In a 60 A terminal, a copper tongue 8 mm wide and 2 mm thick stays still while this part pulls the cable against its back. An M5 x 0.8 screw stands on the tongue's front and reaches 2 N m, about 2 kN of pull; its thread begins 1.8 mm above the tip and its head 11.5 mm above. The part slides along the screw in a pocket 11.4 mm wide, which runs from 6.1 mm inward of the screw's axis to 4.1 mm outward, with room to 15.2 mm behind the tongue. Along the pocket's middle runs a rib some 1.4 mm wide, whose top lies 9.2 mm behind the tongue and stops the open part; a slit from 1.3 to 3.6 mm outward of the screw's axis cuts through it. Fully open, it must leave 8 mm behind the tongue, level with a 7.8 x 8 mm cable entry; closed, almost nothing. At no position may a cable pass behind the moving part. Cables are copper, up to 16 mm². A year's production takes 800,000.

Steel strip 1.2 mm thick, blanked and folded on a multi-slide, suits such numbers and gives a closed ring. It is then case-hardened and zinc plated. The ring is 10.8 mm wide outside and 8.4 mm inside, which leaves the tongue 0.2 mm at each side.

One thickness would hold only a turn and a half of M5 thread. So both ends of the strip lap at the front and are tapped together: 2.45 mm, three turns. The room inside is 10.3 mm, so in the open position the tapped part clears the tongue by 0.3 mm.

An apron folded down from the floor reaches 7 mm below the wire's seat. After 7.8 mm of travel it still shuts the entry but for 0.8 mm. Two grooves 0.2 mm deep bite the wire. The floor and the tapped front are the weak places: each spans 8.4 mm under 2 kN and will bow, so both must be proven at full torque.

CAD program (FreeCAD, mm):

```python
"""Clamp cage. One folded strip: both ends lap to carry the thread, and an apron shuts the entry behind the rising floor.

The origin lies on the screw's axis at the wire's seat, the floor's inner face, which is 8 mm behind the tongue when open.
y points outward to the cable entry, z forward to the screw's head.
"""

import FreeCAD as App
import Part
from FreeCAD import Vector
import math

THREAD = 5
CAGE_W, CAGE_T, CAGE_R, CAGE_ROOM, CAGE_IN, CAGE_OUT = 10.8, 1.2, 0.6, 10.3, 5.8, 3.8
APRON_Y = 3.2
APRON_H = 7
LAP_GAP = 0.05
CAGE_NUT = 2 * CAGE_T + LAP_GAP
GRIP_L, GRIP_W, GRIP_DEPTH, GRIP_YS = 4.6, 0.6, 0.2, (-0.2, -2.7)


def rounded_face(corners):
    """Face from (point, radius) corners, the first one sharp; the rounded corners are square."""
    points = [p for p, r in corners]
    edges = []
    last = points[0]
    for i, (p, r) in enumerate(corners[1:], 1):
        if r == 0:
            edges.append(Part.makeLine(last, p))
            last = p
            continue
        u = (points[i - 1] - p).normalize()
        v = (points[(i + 1) % len(points)] - p).normalize()
        start, end = p + u * r, p + v * r
        middle = p + (u + v) * (r * (1 - math.sqrt(0.5)))
        edges.append(Part.makeLine(last, start))
        edges.append(Part.Arc(start, middle, end).toShape())
        last = end
    edges.append(Part.makeLine(last, points[0]))
    return Part.Face(Part.Wire(edges))


side, flat, bend = (CAGE_W - CAGE_T) / 2, CAGE_W / 2 - CAGE_T - CAGE_R, CAGE_R + CAGE_T
wall_in, wall_out = CAGE_W / 2 - CAGE_T, CAGE_W / 2
inner, outer, top = CAGE_ROOM + CAGE_T, CAGE_ROOM + CAGE_T + LAP_GAP, CAGE_ROOM + CAGE_NUT
root = APRON_Y - bend

ring = [
    (flat, CAGE_ROOM, 0),
    (-wall_in, CAGE_ROOM, CAGE_R),
    (-wall_in, 0, CAGE_R),
    (wall_in, 0, CAGE_R),
    (wall_in, outer, CAGE_R),
    (-side, outer, 0),
    (-side, top, 0),
    (wall_out, top, bend),
    (wall_out, -CAGE_T, bend),
    (-wall_out, -CAGE_T, bend),
    (-wall_out, inner, bend),
    (flat, inner, 0),
]
cage = rounded_face([(Vector(x, -CAGE_IN, z), r) for x, z, r in ring]).extrude(Vector(0, CAGE_IN + CAGE_OUT, 0))

# relief beside the apron
cage = cage.cut(Part.makeBox(CAGE_W, CAGE_OUT, 2 * bend, Vector(-CAGE_W / 2, root, -bend)))

apron = [
    (0, 0, 0),
    (APRON_Y, 0, bend),
    (APRON_Y, -APRON_H, 0),
    (APRON_Y - CAGE_T, -APRON_H, 0),
    (APRON_Y - CAGE_T, -CAGE_T, CAGE_R),
    (0, -CAGE_T, 0),
]
cage = cage.fuse(rounded_face([(Vector(-flat, y, z), r) for y, z, r in apron]).extrude(Vector(2 * flat, 0, 0)))
cage = cage.removeSplitter()

# coined grooves that bite the wire
for y in GRIP_YS:
    cage = cage.cut(Part.makeBox(GRIP_L, GRIP_W, 2 * GRIP_DEPTH, Vector(-GRIP_L / 2, y - GRIP_W / 2, -GRIP_DEPTH)))

cage = cage.cut(Part.makeCylinder(THREAD / 2, CAGE_NUT, Vector(0, 0, CAGE_ROOM)))

result = cage.removeSplitter()
Part.show(result)
```
